A plate hinged on a slicing arm follows the meat's surface, and a sensor reads its angle. This part joins the plate's left end to the sensor's shaft. Origin: the hinge axis; x toward the meat, y up.

- Follower plate: 3 mm stainless. Its face is at x 0, from y −7 to −29; its lower edge curls back to x −13.5 at y −32.5.
- Sensor shaft: 8 mm, with two flats 6 mm apart that end in ramps. A 17 N spring pushes the part sideways onto the ramps to remove play.
- A fixed 4 mm pin, 19 mm from the axis, limits the swing to 35°. It starts 17.5° from the part's upward line, on the meat's side, and ends 17.5° beyond it.
- Load: 40 N at the plate's lower edge.
- Taken off by hand and washed nightly.
- 200 a year.

Hinge, drive and stop all lie in one plane, so a flat piece does everything. It is laser cut from 4 mm 304 and welded to the plate's end.

The hole is 8.2 mm with flats 6.2 mm apart. It slips on by hand, and the spring then presses its edges onto the shaft's ramps, so the sensor turns with the plate without play.

Above the hole, an arc-shaped slot 4.4 mm wide runs round the stop pin. Its length, together with the pin's 0.4 mm of play, gives the 35°. One slot stops both directions. With 40 N at 32 mm, the pin sees about 67 N, and nearly 5 mm of metal remains above the slot.

The foot is 16 mm wide and reaches down to y −32.5, so it covers the end of the plate and most of its curl for the weld. Corners are rounded to 7 mm and the edges tumbled, because hands hold it at every wash.

CAD program (FreeCAD, mm):

```python
"""Left ear."""

import math

import FreeCAD as App
import Part
from FreeCAD import Vector

SWING = 35
EAR_T = 4
STOP_R = 19
EAR_FOOT = [(-13, -32.5), (3, -32.5)]


def plate(outline, thickness, corner):
    points = [Vector(x, y, 0) for x, y in outline]
    arcs = []
    for i, p in enumerate(points):
        a = (points[i - 1] - p).normalize()
        b = (points[(i + 1) % len(points)] - p).normalize()
        half = a.getAngle(b) / 2
        inward = (a + b).normalize()
        reach = corner / math.tan(half)
        middle = p + inward * (corner / math.sin(half) - corner)
        arcs.append((p + a * reach, middle, p + b * reach))
    edges = []
    for i, arc in enumerate(arcs):
        edges.append(Part.Arc(*arc).toShape())
        edges.append(Part.LineSegment(arc[2], arcs[(i + 1) % len(arcs)][0]).toShape())
    return Part.Face(Part.Wire(edges)).extrude(Vector(0, 0, thickness))


def flats(d, across, z0, z1):
    """A hole with two flats, which drives."""
    hole = Part.makeCylinder(d / 2, z1 - z0, Vector(0, 0, z0))
    return hole.common(Part.makeBox(d, across, z1 - z0, Vector(-d / 2, -across / 2, z0)))


def polar(r, angle):
    return Vector(r * math.cos(math.radians(angle)), r * math.sin(math.radians(angle)), 0)


def arc_slot(r, start, sweep, width, thickness):
    end = start + sweep
    mid = start + sweep / 2
    inner, outer = r - width / 2, r + width / 2
    edges = [
        Part.Arc(polar(outer, start), polar(outer, mid), polar(outer, end)).toShape(),
        Part.Arc(polar(outer, end), polar(r, end) + polar(width / 2, end + 90), polar(inner, end)).toShape(),
        Part.Arc(polar(inner, end), polar(inner, mid), polar(inner, start)).toShape(),
        Part.Arc(polar(inner, start), polar(r, start) + polar(width / 2, start - 90), polar(outer, start)).toShape(),
    ]
    return Part.Face(Part.Wire(edges)).extrude(Vector(0, 0, thickness))


ear = plate([*EAR_FOOT, (9, 0), (12.5, 26), (-15, 26), (-9, 0)], EAR_T, 7)
ear = ear.cut(flats(8.2, 6.2, 0, EAR_T))
sweep_of_pin = arc_slot(STOP_R, 90.6 - SWING / 2, SWING - 1.2, 4.4, EAR_T)
ear = ear.cut(sweep_of_pin)

result = ear
Part.show(result)
```
